At each end of a tape-following vehicle, one piece has to hold a laser scanner above and a magnetic tape sensor below. Heights are from the floor, sideways sizes from the centreline.

- Scanner: foot 50 x 50 mm at height 52, two M3 threads at ±18, 8 deep.
- Tape sensor: 180 long, 46 wide, 17 high, flat top with M4 threads at ±70. Its sensing face belongs 32 above the floor, within 1 mm.
- Vehicle floor plate: underside at height 30, M5 nuts at ±114. Its opening reaches ±99 sideways, and 28 mm or more each way along the vehicle from the sensors' common centre.

Nothing may hang lower than 20 mm. The two devices weigh 0.36 kg together. The piece must not disturb the tape's field. Dry floor, some jolts. 120 a year.

Scanner foot and tape sensor are only about 3 mm apart in height, so a single sheet between them has to carry both. Steel would distort the tape's field; 5052 aluminium doesn't, and it folds well.

The piece is a hat, laser cut and bent four times from 2.5 mm sheet, 48 mm wide. Its top is at 52 mm and its feet lie under the floor plate. That puts the sensing face at 52 − 2.5 − 17 = 32.5 mm. The legs' outer faces are at ±96 mm, 3 mm inside the opening, and leave 3.5 mm at each end of the tape sensor.

The tape sensor covers the scanner's screws, so their heads must be sunk from below. A 7.5 mm countersink down to a 3.4 mm hole is 2.05 mm deep. It would break through 2 mm sheet; here 0.45 mm remains.

The feet reach ±126 mm, 12 mm past their screws.

2.66 mm is a steel gauge; 5052 is stocked in 2.5 mm. The lower bends have an inside radius of 2.5 mm and end at ±98.5 mm, 0.5 mm short of the opening's edge. With the legs' outer faces at ±97 mm they would reach ±99.5 mm, and the feet would bear on the plate's edge and stand off by 0.05 mm.

The model, in build123d:

```python
"""Sensor saddle."""

from build123d import *

BASE = 2.5
CLEAR = {3: 3.4, 4: 4.5, 5: 5.5, 6: 6.6, 8: 9, 10: 11}
SINK_D = 7.5
HEM_Z = 30
SCANNER_Z = 52
SCANNER_SCREW_Y = 18
TAPE_SCREW_Y = 70
SADDLE_W, SADDLE_Y, SADDLE_FOOT, SADDLE_SCREW_Y = 48, 96, 126, 114  # the lower bends end at SADDLE_Y + BASE, inside the floor plate's opening at 99


def at(origin, z=(0, 0, 1), x=None):
    """The place whose Z, and X if given, point these ways."""
    return Location(Plane(origin, x_dir=x, z_dir=z))


def holes(plane, spots, d, depth=12):
    """Round holes that reach so deep to each side of the plane."""
    with BuildSketch(plane) as s:
        with Locations(*spots):
            Circle(d / 2)
    extrude(s.sketch, amount=depth, both=True, mode=Mode.SUBTRACT)


def folded(plane, line, t, r=None):
    """The section of a folded sheet: one face follows the line, the metal lies to its left, r is the inside radius."""
    r, face = r or t, [Vector(p) for p in line]
    lefts = [Vector(a.Y - b.Y, b.X - a.X).normalized() for a, b in zip(face, face[1:])]
    back = [p + (a + b) * (t / (1 + a.dot(b))) for p, a, b in zip(face, lefts[:1] + lefts, lefts + lefts[-1:])]
    with BuildSketch(plane) as s:
        Polygon(*face, *back[::-1], align=None)
        for p, q, a, b in zip(face[1:], back[1:], lefts, lefts[1:]):
            for corner, radius in zip((p, q) if a.cross(b).Z < 0 else (q, p), (r, r + t)):
                fillet(s.vertices().sort_by_distance(corner)[0], radius)
    return s.sketch


def both_ends(spots):
    """The spots, and the same turned half round the origin."""
    return [(k * x, k * y) for k in (1, -1) for x, y in spots]


low, high = HEM_Z - BASE, SCANNER_Z - BASE
half = [(SADDLE_Y - BASE, high), (SADDLE_Y - BASE, low), (SADDLE_FOOT, low)]
with BuildPart() as p:
    extrude(folded(Plane.YZ, [(-y, z) for y, z in half[::-1]] + half, BASE), amount=SADDLE_W / 2, both=True)
    with Locations(*[at((0, k * SCANNER_SCREW_Y, high), (0, 0, -1)) for k in (-1, 1)]):
        CounterSinkHole(CLEAR[3] / 2, SINK_D / 2, counter_sink_angle=90)
    holes(Plane.XY.offset(SCANNER_Z), both_ends([(0, TAPE_SCREW_Y)]), CLEAR[4])
    holes(Plane.XY.offset(HEM_Z), both_ends([(0, SADDLE_SCREW_Y)]), CLEAR[5])

result = p.part
```
